We need 6,000 a year of a tube that leads wires through the middle of a robot joint and shows the output's angle at the rear. It turns with the output flange, a turn each way. Round it a motor shaft with a 24 mm bore spins at 2,020 rpm, from z 6.2 to 123.9, and must never touch it.

Datum: the flange's inner face, z to the rear. The flange offers a 22 mm bore, 5.4 deep, and a 1.5 mm recess in front of it. An encoder ring, 20 mm bore and 4 long, must stop at z 124.5. A 20 × 27 × 4 bearing sits from z 129.5 to 133.5. Four loose wires twist inside and need at least 15 mm of clear bore. The only loads are the drag of bearing and wires.

With hardly any load, clearance settles the diameters. The body is 21.9 mm, which leaves 1.05 mm all round to the spinning shaft. The bore is 17 mm, so the wall is still 2.45 mm and the wires have more room than they need.

6061-T6 is stiff enough and light, and the part is turned from tube. The front 5.4 mm are 22.04 mm across for a press fit in the flange, then taper down to the body so that the fit starts easily. A 26 mm head, 1.5 thick, stops the axle at the datum and lies flush in the recess.

At z 124.5 the body steps down to 19.98 mm. The step locates the encoder ring, and the same seat runs on through the bearing to z 133.5. Both ends of the bore are chamfered, the front one by 0.9 mm, because the wires rub there as they twist.

The part in build123d (millimetres):

```python
"""Large cable axle."""

import math
from types import SimpleNamespace as Sizes
from build123d import *

CAP_HEAD = {2: (3.8, 1.5), 2.5: (4.5, 2), 3: (5.5, 2.5), 4: (7, 3), 5: (8.5, 4), 6: (10, 5), 8: (13, 6)}  # head, key
LARGE_LINK = Sizes(name="Large", screw=6, length=16, circle=128, rim=5.5, pilot=114, twist=9, gap=7, spanner=9)
BEARING_W = 7
AXLE_BEARING_W = 4
GREASE_PLATE = 2.5
BULKHEAD = 8
CORD_SET = 0.8
PRESS = 0.04
PRELOAD_H = 0.8
SCREW_RING = 1.5
RING_Z = 13
STANDOFF_Z = -2
STANDOFF = 20
PLATE_WEB = 3
NUT_H = 2.4
BOARD_T = 1.6
PLATE_Z, PLATE_H = STANDOFF_Z + STANDOFF, PLATE_WEB + NUT_H
BOARD_Z = PLATE_Z + PLATE_H
STAR_CLEAR = 0.5
ROD = 2
TIE_POST_Y = -6
PIN_ANGLE = 212


def sin(angle):
    return math.sin(math.radians(angle))


def cos(angle):
    return math.cos(math.radians(angle))


def polar(radius, angle):
    return radius * cos(angle), radius * sin(angle)


def circle_of(diameter, count, first=0):
    return [polar(diameter / 2, first + 360 * k / count) for k in range(count)]


def module(**given):
    """A joint module's sizes, with those that follow from them."""
    s = Sizes(**{"housing": f"{given['name']} housing", "port_link": given["link"], **given})
    s.seat = s.gear_z + s.gear_len  # the shoulder that the gear is screwed to
    s.race_z = s.gear_z + s.spline_w
    s.stack_z = s.seat + GREASE_PLATE + 1 + s.turns
    s.ceiling = s.stack_z + s.stack + s.turns + 1
    s.deck = s.ceiling + BULKHEAD
    s.front_bearing = s.gear_z - CORD_SET - BEARING_W
    s.bearing_d, s.cam_seat, s.rotor_seat, s.seal_land = s.shaft + 12, s.shaft + 2, s.shaft + 3, s.shaft + 5
    s.gear_thread = s.gear_screw_len - (s.seat - s.race_z - 1) + 1.5
    s.counterbore, s.screw_seat = CAP_HEAD[s.gear_screw][0] + 0.5, s.gear_screw - SCREW_RING  # of the output flange; the heads lie flush
    s.spline_thread = s.screw_seat + s.gear_screw_len - s.race_z + 1.5
    s.plate_boss = s.axle_bearing + 4
    s.groove_d = s.link.circle - 2 * s.link.spanner
    s.lid_seat = s.deck + BOARD_Z + BOARD_T + s.lid_post
    s.posts = circle_of(s.lid_circle, s.lid_screws, 180 / s.lid_screws)
    s.star_r = s.solenoid_r - ROD / 2 - STAR_CLEAR  # its arms reach to the middle of the pin
    s.solenoid_at, s.pin_at, s.lead_at = polar(s.solenoid_r, PIN_ANGLE), polar(s.star_r, PIN_ANGLE), polar(s.lead_r, s.lead_angle)
    s.tie_at = s.board_flat - 2, TIE_POST_Y
    s.disc_r, s.ring_r, s.way_r = 20.5 + s.spread, 14.5 + s.spread, 33 + s.spread
    return s


LARGE = module(name="Large", r=75, top=176, rim_z=141, slant=18, port_z=89.3, port_x=86.7, port_r=74.5, nose=12, band=14, ring_w=5, lid_screws=6, lid_circle=128,
               link=LARGE_LINK, gear=32, gear_z=14, gear_d=142, gear_len=42, spline_d=110, spline_w=14, pitch_d=81, brim=3.5, grease_d=122,
               gear_screw=5, gear_circle=132, gear_screw_len=35, spline_circle=100,
               stator_d=110, stack=29, turns=7, rotor_d=66, shaft=30, shaft_bore=24, clip=1.5, clip_groove=28.6, clip_lug=5, axle=20, axle_body=22, axle_bore=17, axle_bearing=27,
               solenoid_r=38, lead_r=47, lead_angle=24, lead_hole=10, spread=8, board_r=68, board_flat=56, lead_way=44, pad=(26, 18), lid_post=28,
               axle_socket=(-28, 5), port_socket=(36, -13), motor_socket=33, pad_at=(-25, 28), shim_d=42, wave_turns=2, wave_t=0.8, wave_force=900, flats=28, disc_seat=27,
               bundle=4, coil_post=1, coil_h=30, coil_tie_h=15)


def broken(profile):
    """A profile of (r, z) corners; a third number chamfers that corner."""
    points = []
    for before, corner, after in zip(profile[-1:] + profile[:-1], profile, profile[1:] + profile[:1]):
        if len(corner) == 2:
            points.append(corner)
            continue
        for other in (before, after):
            share = corner[2] / math.dist(corner[:2], other[:2])
            points.append((corner[0] + (other[0] - corner[0]) * share, corner[1] + (other[1] - corner[1]) * share))
    return points


def half_section(profile):
    with BuildSketch(Plane.XZ) as sketch:
        with BuildLine():
            Polyline(*broken(profile), close=True)
        make_face()
    return sketch.sketch


def cable_axle_profile(s):
    inner, body, seat, end = s.axle_bore / 2, s.axle_body / 2, (s.axle - 0.02) / 2, s.deck + PLATE_Z + AXLE_BEARING_W
    return [(inner, -1.5, 0.9), (body + 2, -1.5, 0.3), (body + 2, 0), (body + PRESS / 2, 0), (body + PRESS / 2, s.front_bearing - PRELOAD_H), (body - 0.05, s.front_bearing),
            (body - 0.05, s.deck + RING_Z), (seat, s.deck + RING_Z), (seat, end, 0.3), (inner, end, 0.6)]


s = LARGE

with BuildPart() as axle:
    revolve(half_section(cable_axle_profile(s)), Axis.Z)

result = axle.part
```
